- Joins a stool's round plywood seat to its post, and lets the seat lift off.
- Datum: the seat's underside, z = 0, and the post's axis.
- Seat: four M5 threads at radius 66 mm, 90° apart, for countersunk screws from below.
- Post: 22 mm across; it must also take the standard 22.2 mm post. At the lowest setting a collar on the post comes up to z = −50.5.
- An M8 hand screw at z = −31 pushes a steel pad, 12 × 28 × 3 mm, sideways against the post. The pad spans z = −19 to −47 and hangs on a loose 4 mm rivet at z = −41.
- Load: 1,500 N, up to 100 mm off the axis in any direction.
- Must be light; 20,000 a year.

Light, ribbed and wanted in thousands: a die casting in A380 aluminium, then bored, drilled and tapped.

The socket's bore is 22.3 mm and 46 mm deep, with a 4 mm floor that rests on the post's end. Off-centre load is 150 N·m, and the post takes it at two places about 36 mm apart, so each sees some 4.2 kN. The bore is therefore left whole for 11 mm above the pad's channel. The last 7 mm at the mouth is relieved to 23.2 mm, which moves the lower contact inside the rim, where the wall is thicker.

Four arms run out to the screws. They are 9 mm deep, with slots cored from the seat's side that leave a 4 mm skin and four ribs each. A boss out to radius 28 carries the M8 thread and the rivet. The arms are estimated at 125 of 160 MPa. Notches may yield locally, so this part needs a load test.

CAD program (CadQuery, mm):

```python
"""Bracket."""

import cadquery as cq
from math import acos, asin, cos, degrees, radians, sin, sqrt, tan

screw_r = 66
screw_head_d = 9.3
screw_sunk = 0.8
arm_tip, arm_root, plate_t, plate_slope = 13.5, 25, 9, 8
cast_wall, root_w, hub_r, hub_deep = 4, 16, 23, 11
root_slot_r, root_slot_len = 16.5, 5  # cores the root of each arm
slot_w, slot_pitch, slot_from, slot_to = 3.5, 9, 33, 54  # three cored slots leave four ribs in each arm
cone_r, cone_z, scallop_d, scallop_r, scallop_z = 28, -19.5, 12, 26, -9.5
socket_r, socket_z = 16, -50
socket_d, floor_z = 22.3, -cast_wall  # takes the standard 22.2 (7/8 inch) throne post
mouth_d, mouth_len = 23.2, 7  # the mouth is relieved, so that the post bears well inside the rim
block_w, block_r, boss_w, boss_r, boss_z = 20, 21, 12, 28, -47
channel_w, channel_r, channel_z = 12.6, 14.8, -15  # above the pad's channel the bore is whole, and holds the post's end all round
wing_z = -31
keeper_z = -41
keeper_hole = 4.3
draft = 1
core_draft = 1.8
thread = 8


def polar(r, angle):
    return cq.Vector(r * cos(radians(angle)), r * sin(radians(angle)))


def lean(depth, angle):
    return depth * tan(radians(angle))


def drafted(outline, height, angle):
    """A solid along Z between an outline and the same outline, inset by the draft."""
    start = outline(0).reset().wires().val()
    end = outline(lean(abs(height), angle)).reset().wires().val()
    return cq.Workplane(obj=cq.Solid.makeLoft([start, end.moved(cq.Location((0, 0, height)))]))


def four(tool, start=45):
    """Four copies of a tool that is drawn along X, by default one on each arm."""
    shape = tool.val()
    return cq.Workplane("XY").polarArray(0, start, 360, 4).eachpoint(lambda loc: shape.moved(loc))


def star(inset=0):
    """The outline of the bracket's four arms."""
    side = degrees(acos((arm_root - arm_tip) / screw_r))
    root, tip = arm_root - inset, arm_tip - inset
    corner_r = root / cos(radians(side - 45))
    path = cq.Workplane("XY").moveTo(corner_r, 0)
    for angle in (45, 135, 225, 315):
        eye_at = polar(screw_r, angle)
        start, end = eye_at + polar(tip, angle - side), eye_at + polar(tip, angle + side)
        corner = polar(corner_r, angle + 45)
        path = (
            path.lineTo(start.x, start.y)
            .threePointArc(polar(screw_r + tip, angle), end)
            .lineTo(corner.x, corner.y)
        )
    corners = cq.selectors.BoxSelector((-screw_r / 2, -screw_r / 2, -1), (screw_r / 2, screw_r / 2, 1))
    return cq.Sketch().face(path.close().val()).vertices(corners).fillet(6 + inset)


def bracket_pockets():  # the cored, ribbed back
    def hub(inset):
        # the root of each arm runs as two ribs into the socket's wall and floor
        outer_r, wall_r, rib = hub_r - inset, socket_d / 2 + cast_wall + inset, root_w / 2 + inset
        outer = polar(outer_r, 45 - degrees(asin(rib / outer_r)))
        inner = polar(wall_r, 45 - degrees(asin(rib / wall_r)))
        outline = (
            cq.Workplane("XY")
            .moveTo(outer.x, -outer.y)
            .threePointArc((outer_r, 0), (outer.x, outer.y))
            .lineTo(inner.x, inner.y)
            .threePointArc((wall_r, 0), (inner.x, -inner.y))
            .close()
        )
        return cq.Sketch().face(outline.val()).vertices().fillet(2 - inset)

    def slot(x, y, length):
        return lambda inset: cq.Sketch().push([(x, y)]).slot(length - slot_w, slot_w - 2 * inset)

    def boss(inset):
        return (
            cq.Sketch()
            .push([(block_r - 0.5, 0)])
            .rect(6 - 2 * inset, 7 - 2 * inset)
            .reset()
            .vertices()
            .fillet(2.5 - inset)
        )

    def pocket(outline, depth, angle):
        return drafted(outline, -depth, angle).faces("<Z").edges().fillet(0.5)

    pockets = [
        four(pocket(hub, hub_deep, 4), 0),
        four(pocket(slot(root_slot_r, 0, root_slot_len), hub_deep, 4)),
    ]
    for y in (-slot_pitch, 0, slot_pitch):
        arm_slot = slot((slot_from + slot_to) / 2, y, slot_to - slot_from)
        pockets.append(four(pocket(arm_slot, plate_t - cast_wall, 5)))
    pockets.append(pocket(boss, -(wing_z + thread + 1), 2.2))
    return pockets


def bracket_boss():
    """The wing screw's boss, which ends in a half round."""
    end, half = boss_z + boss_w / 2, boss_w / 2
    front = (
        cq.Workplane("XZ")
        .polyline([
            (0, socket_z),
            (boss_r + lean(socket_z - keeper_z, draft), socket_z),
            (boss_r + lean(-keeper_z, draft), 0),
            (0, 0),
        ])
        .close()
        .extrude(boss_w, both=True)
    )
    return (
        cq.Workplane("YZ", origin=(socket_r, 0, 0))
        .moveTo(half, end)
        .lineTo(half + 0.7, cast_wall - plate_t)
        .lineTo(-half - 0.7, cast_wall - plate_t)
        .lineTo(-half, end)
        .threePointArc((0, boss_z), (half, end))
        .close()
        .extrude(boss_r)
        .intersect(front)
        .faces(">X")
        .edges("not >Z")
        .fillet(1)
    )


def bracket_socket():
    """The socket's outside, with the block that carries the boss."""
    def outline(inset):
        grow = lean(-socket_z - plate_t, draft) - inset
        r, length, half = socket_r - 0.4 + grow, block_r + grow, block_w / 2 + grow
        meet = sqrt(r**2 - half**2)
        path = (
            cq.Workplane("XY")
            .moveTo(meet, -half)
            .lineTo(length, -half)
            .lineTo(length, half)
            .lineTo(meet, half)
            .threePointArc((-r, 0), (meet, -half))
            .close()
        )
        return (
            cq.Sketch()
            .face(path.val())
            .vertices(">X")
            .fillet(2 - inset)
            .reset()
            .vertices("<X")
            .fillet(3 + inset)
        )

    return drafted(outline, socket_z + plate_t, draft).translate((0, 0, -plate_t))


def bracket_channel():
    """The pad's channel."""
    depth = channel_z - socket_z

    def outline(inset):
        grow = lean(depth, core_draft) - inset
        return (
            cq.Sketch()
            .push([((channel_r + grow) / 2, 0)])
            .rect(channel_r + grow, channel_w + 2 * grow)
            .reset()
            .vertices(">X")
            .fillet(grow + 0.4)
        )

    return drafted(outline, depth, core_draft).translate((0, 0, socket_z))


def bracket_casting():
    """The bracket before its bore and two cross holes are cut, with its boss along X. The die cores these undersize, which is not drawn."""
    scallop_deep = scallop_z - cone_z
    scallop = cq.Solid.makeCone(
        scallop_d / 2 + lean(scallop_deep, 3), scallop_d / 2, scallop_deep, cq.Vector(scallop_r, 0, cone_z)
    )
    bracket = (
        drafted(star, -plate_t, plate_slope)
        .faces("<Z")
        .edges()
        .fillet(2.5)
        .union(cq.Workplane(obj=cq.Solid.makeCone(socket_r, cone_r, -cone_z - plate_t, cq.Vector(0, 0, cone_z))))
        .cut(four(cq.Workplane(obj=scallop)))
        .union(bracket_socket())
        .union(bracket_boss())
    )
    for pocket in bracket_pockets():
        bracket = bracket.cut(pocket)
    bracket = bracket.cut(bracket_channel())

    # the mouth
    mouth = cq.Solid.makeCone(
        mouth_d / 2, mouth_d / 2 - lean(mouth_len, core_draft), mouth_len, cq.Vector(0, 0, socket_z)
    )
    bracket = bracket.cut(cq.Workplane(obj=mouth))

    sunk = screw_sunk - plate_t
    countersink = (
        cq.Workplane("XZ", origin=(screw_r, 0, 0))
        .polyline([
            (0, 0),
            (0, -plate_t),
            (screw_head_d / 2 + screw_sunk, -plate_t),
            (3.2, sunk + screw_head_d / 2 - 3.2),
            (2.8, 0),
        ])
        .close()
        .revolve(360, (0, 0, 0), (0, 1, 0))
    )
    return bracket.cut(four(countersink))


bracket = bracket_casting().cut(
    cq.Workplane("XY", origin=(0, 0, socket_z)).circle(socket_d / 2).extrude(floor_z - socket_z)
)
for z, d in ((wing_z, thread), (keeper_z, keeper_hole)):
    bracket = bracket.cut(cq.Workplane("YZ", origin=(0, 0, z)).circle(d / 2).extrude(boss_r + 1))

result = bracket
```
